Job: hold the outer ring of a motor's fixed bearing in its aluminium seat, also when the seat has grown warm and lost its grip.
- Bearing: outer ring 52 outside, bare face from 46 outward. Inside 46 are the seal and the turning inner ring, which must not be touched.
- The ring's face stands 0.25 proud of the boss around it.
- Boss: three M4 threads, equally spaced on a 63 circle.
- A 30 mm shaft turns through the middle.
- Axial push on the ring: up to 180 N.
- Room: inside a 92 mm bore; 7 mm from the ring's face to the windings, screw heads included.
- Temperature up to 90 °C. Volume: 20,000 a year.

A flat washer with three holes does the job. It is DC01 sheet, cut in one stroke of a compound die, tumbled and zinc-plated.

The bore is 46, so the plate covers the outer ring's face for 3 mm all round and leaves the seal free. The shaft passes with 8 mm to spare. The outside is 74, which leaves 3.25 mm of steel beyond each 4.5 mm screw hole.

Since the bearing stands 0.25 proud, the plate meets the ring before the boss, and the screws bend it slightly. It therefore always presses on the ring and does not merely limit its travel. At 2 mm it is thin enough to give that little and stiff enough for the push, which is 180/3 = 60 N a screw. Plate, washers and screw heads together fit in the 7 mm.

CAD program (CadQuery, mm):

```python
"""Bearing retainer."""

import cadquery as cq

SHOULDER_D = 46
RETAINER_D = 74
RETAINER_T = 2
RETAINER_CIRCLE = 63
RETAINER_SCREWS = 3
CLEARANCE = {2.5: 2.9, 3: 3.4, 4: 4.5}

result = (
    cq.Workplane("XY")
    .circle(RETAINER_D / 2)
    .circle(SHOULDER_D / 2)
    .extrude(RETAINER_T)
    .polarArray(RETAINER_CIRCLE / 2, 90, 360, RETAINER_SCREWS)
    .circle(CLEARANCE[4] / 2)
    .cutThruAll()
)
```
